This is the top sheet of a steriliser's cabinet, round the chamber's mouth. Datum: centre of the 640 × 560 mm cabinet; x right, y to the rear.

It lies on a 1.2 mm wrap that runs round front and sides, with 25 mm returns at the back. A removable rear panel ends 2 mm below the deck's top. These come up through it:
- chamber rim, 410 mm diameter, at (78, −15), with a seal for a 2.5 mm gap
- two 55 mm posts at (256.9, 163.9) and (−100.9, −193.9), with seals for 1.5 mm
- water funnel, 80 mm neck, 96 mm flange, at (−183, 203)
- M12 switch at (86.2, 219.9).

A console, 126 × 428, stands at (−257, −62). Its wires and gauge line pass down inside it. Two bars hold it, at y = −165 and 35, each with screws at x = −292 and −222.

The rim reaches 134 °C. Water gets spilled here. Lid forces go elsewhere. 600 a year.

Lid forces bypass this sheet, so it can be as thin as the wrap it is welded to: 1.2 mm DC01, laser-cut, folded once and powder-coated.

Rim and posts pass through holes of 415 and 58 mm. The gaps keep the paint off hot steel, and let the cabinet go down over three fixed columns at once; the seals fill them. The web between rim and post holes is 253 − 207.5 − 29 = 16.5 mm.

Front and sides are held by the wrap, but the rear edge is free between its returns. I fold that edge down 20 mm to stiffen it. The flange is 586 mm long, which leaves 2 mm to each return, and the rear panel laps it.

The fold needs a relief slot at each end, 1.5 mm wide and 4.2 mm deep. Left open, the left one would let spilled water into the corner where the mains breaker sits. So when the deck is welded to the wrap, I have both slots and the 2 mm gaps below them welded shut over the flange's full 20 mm, against a copper bar, and ground flush before coating.

Under the console I cut three windows, 90 mm wide, instead of one long slot. The two 24 mm bridges between them carry the console's bars, with 4.8 mm holes for the screws. The funnel's hole is 80.5 mm, and its flange covers the edge.

The part in CadQuery (millimetres):

```python
"""Deck."""

from math import cos, radians, sin
import cadquery as cq

WIDTH = 640
DEPTH = 560
DECK = 735
SKIN = 1.2
BEND_R = 2
RETURN = 25
SIDE, REAR = WIDTH / 2, DEPTH / 2
CLEAR = 4.8
RIM_GAP = 2.5
POST_GAP = 1.5
FILLER = (-183, 203)
FILLER_MOUTH = 80
CONSOLE = (-257, -62)
CLEAT_YS = (-165, 35)
CLEAT_SCREWS = (-35, 35)
DECK_WINDOWS = [(-262, -177), (-153, 23), (47, 140)]
AXIS = (78, -15)
RIM_R = 205
SPAN = 253
SHUT = 225
POST_D = 55
PIN_ANGLE = 88
PIN_R = 235


def around(r, angle, about=(0, 0)):
    return about[0] + r * cos(radians(angle)), about[1] + r * sin(radians(angle))


PIVOT, LATCH = around(SPAN, SHUT + 180, AXIS), around(SPAN, SHUT, AXIS)
PIN = around(PIN_R, PIN_ANGLE, AXIS)

CLEAT_HOLES = [(CONSOLE[0] + x, y) for y in CLEAT_YS for x in CLEAT_SCREWS]

r = BEND_R + SKIN
top = cq.Plane(origin=(0, 0, DECK))

deck = cq.Workplane(top).rect(WIDTH, DEPTH).extrude(-SKIN).edges("|Z").fillet(r)
deck = deck.cut(
    cq.Workplane(top).center(0, REAR).rect(WIDTH - 2 * RETURN - 1, 2 * (r + 1)).extrude(-SKIN)
)
for y0, y1 in DECK_WINDOWS:
    window = (
        cq.Workplane(top)
        .center(CONSOLE[0], (y0 + y1) / 2)
        .rect(90, y1 - y0)
        .extrude(-SKIN)
        .edges("|Z")
        .fillet(8)
    )
    deck = deck.cut(window)

# The slots at the flange's ends are for folding; they are welded shut, with the gaps below them, once the deck is on the wrap.
flange = (
    cq.Workplane("YZ")
    .moveTo(REAR, DECK - 20)
    .lineTo(REAR, DECK - r)
    .tangentArcPoint((REAR - r, DECK), relative=False)
    .lineTo(REAR - 10, DECK)
    .lineTo(REAR - 10, DECK - SKIN)
    .lineTo(REAR - r, DECK - SKIN)
    .tangentArcPoint((REAR - SKIN, DECK - r), relative=False)
    .lineTo(REAR - SKIN, DECK - 20)
    .close()
    .extrude(SIDE - RETURN - 2, both=True)
)
deck = deck.union(flange)

for d, places in (
    (2 * (RIM_R + RIM_GAP), [AXIS]),
    (POST_D + 2 * POST_GAP, [PIVOT, LATCH]),
    (FILLER_MOUTH + 0.5, [FILLER]),
    (12.2, [PIN]),
    (CLEAR, CLEAT_HOLES),
):
    deck = deck.cut(cq.Workplane(top).pushPoints(places).circle(d / 2).extrude(-SKIN))

result = deck
```
